This post carries 200 A from a copper contact ring up to the threaded stud of a bushing well, in a 15 kV fuse canister made 1,500 times a year. Heights count from the ring's axis: the ring is 76 mm across outside and 63.5 mm inside, where a spring contact sits; the well's floor, 38 mm across, lies at 61 mm; and the stud's 16.3 mm flange must seat at 77 mm, with a 1/2-13 UNC foot 15.8 mm long below it. Rubber is moulded round the post up to the well's floor, the post is live at 8.3 kV, and the stud is tightened into it and may be replaced in service.

The thread has to survive a changed stud, so I turn the post from chromium copper, which is stronger than pure copper and still conducts well. It is brazed to the ring, at some cost in hardness, and tinned afterwards.

It is a plain cylinder 25 mm across and 42 mm long. Its foot stands at 35 mm height, so the pocket in the ring is 3 mm deep at the middle and leaves 3.25 mm of ring over the spring contact.

The stud's foot needs 15.8 mm, so the thread is 19 mm deep and the drill goes to 25 mm, which gives the tap room for its lead. Round the thread 364 mm² of copper remains, or 0.55 A/mm² at 200 A. The diameter therefore serves the braze and the flange's seat more than the current. The top edge is live and stands free in the well, so it is rounded to 2 mm.

The model, in FreeCAD:

```python
"""Well post, lying along x: its foot, at 35 mm height, is at x = 0, and +x points up the well.

well_top, the well's mouth, and post_z are heights from the ring's axis; contact_depth runs from the mouth down to the top of the stud's flange.
"""

import FreeCAD as App
import Part
from FreeCAD import Vector

well_top = 134
contact_depth = 53
stud_flange = 4
stud_foot_d, stud_foot_pitch = 12.7, 25.4 / 13  # 1/2-13 UNC
post_r, post_z = 12.5, 35
post_length = well_top - contact_depth - stud_flange - post_z


def tapped_hole(face, d, pitch, thread, depth):
    """A blind tapped hole in an end face, from its drill point outward."""
    core = round(d - pitch, 1) / 2
    axis = Vector(1, 0, 0)
    point = Part.makeCone(0, core, 0.6 * core, Vector(face - depth - 0.6 * core, 0, 0), axis)
    drill = Part.makeCylinder(core, depth - thread, Vector(face - depth, 0, 0), axis)
    tap = Part.makeCylinder(d / 2, thread, Vector(face - thread, 0, 0), axis)
    return point.fuse(drill).fuse(tap)


post_tap_depth, post_drill_depth = 19, 25

post = Part.makeCylinder(post_r, post_length, Vector(0, 0, 0), Vector(1, 0, 0))
end_edges = [e for e in post.Edges if abs(e.CenterOfMass.x - post_length) < 0.01]
post = post.makeFillet(2, end_edges)

result = post.cut(tapped_hole(post_length, stud_foot_d, stud_foot_pitch, post_tap_depth, post_drill_depth))
Part.show(result)
```
